Inside a twin-tube damper, a piston with a 31.96 mm plastic band slides in this cylinder over an 80 mm stroke, with up to 140 bar of oil above it. Two shoulders 172.5 mm apart clamp the cylinder endwise with 8.9 kN: at the foot a valve body enters by 4 mm with a 32.04 mm press spigot, at the top a rod guide enters by 7 mm with a 31.96 mm spigot, and the piston goes in from the top. Around it is an outer tube of 42 mm bore, and the space between must hold at least 50 ml of oil and gas; 20,000 a year.

The spigots fix a 32 mm bore and the shoulders a length of 172.5 mm, which leaves the wall to choose. At 1.5 mm the hoop stress is 14 MPa x 16 / 1.5 = 149 MPa, well under the 355 of S355 steel. The outside is then 35 mm, and the space around it holds 423 mm² x 172.5 mm = 73 ml. A thicker wall would only eat into that.

Precision-drawn tube comes close to size, so it is just faced to length and honed for the band to run on. It stays bare, since it lives in oil.

The top mouth opens to 32.8 mm over 1.5 mm, so that the band is eased in and not shaved. All other edges have 0.3 mm chamfers. The narrowest end face is still 0.8 mm wide, about 84 mm², so the clamp presses it with some 105 MPa.

The part in FreeCAD (millimetres):

```python
"""Pressure tube."""

import FreeCAD as App
import Part
from FreeCAD import Vector
from math import radians, tan

FLARE, FLARE_L = 0.8, 1.5  # 15 degree lead-in where a seal, bush or band enters a bore: on the diameter, length
LOOSE = 0.4
SHELL_EDGE = 0.3
TUBE_Z = 120
TUBE_L = 209
DISH_ANGLE = 20
DISH_FLAT = 23
BOTTOM_D, BOTTOM_SINK = 44, 7
CYLINDER_D, BORE = 35, 32  # honed pressure tube
CLOSURE_H = 16
CLOSURE_PROUD = 1
GUIDE_H = 14
GUIDE_SPIGOT = 7
BASE_H = 14
BASE_SPIGOT = 4
FEET_BORE = 30
TUBE_TOP = TUBE_Z + TUBE_L
SLOPE = tan(radians(DISH_ANGLE)) / 2  # of a dish, per mm of diameter
BOTTOM_Z = TUBE_Z + BOTTOM_SINK - (BOTTOM_D - LOOSE - DISH_FLAT) * SLOPE
BASE_Z = BOTTOM_Z + (FEET_BORE - DISH_FLAT) * SLOPE
CYLINDER_Z = BASE_Z + BASE_H - BASE_SPIGOT
CAP_Z = TUBE_TOP + CLOSURE_PROUD
CLOSURE_Z = CAP_Z - CLOSURE_H
GUIDE_Z = CLOSURE_Z - GUIDE_H
CYLINDER_L = round(GUIDE_Z + GUIDE_SPIGOT - CYLINDER_Z, 1)

profile = Part.makePolygon([
    Vector(BORE / 2 + SHELL_EDGE, 0, 0),
    Vector(CYLINDER_D / 2 - SHELL_EDGE, 0, 0),
    Vector(CYLINDER_D / 2, 0, SHELL_EDGE),
    Vector(CYLINDER_D / 2, 0, CYLINDER_L - SHELL_EDGE),
    Vector(CYLINDER_D / 2 - SHELL_EDGE, 0, CYLINDER_L),
    Vector((BORE + FLARE) / 2, 0, CYLINDER_L),
    Vector(BORE / 2, 0, CYLINDER_L - FLARE_L),
    Vector(BORE / 2, 0, SHELL_EDGE),
    Vector(BORE / 2 + SHELL_EDGE, 0, 0),
])
result = Part.Face(profile).revolve(Vector(0, 0, 0), Vector(0, 0, 1), 360)
Part.show(result)
```
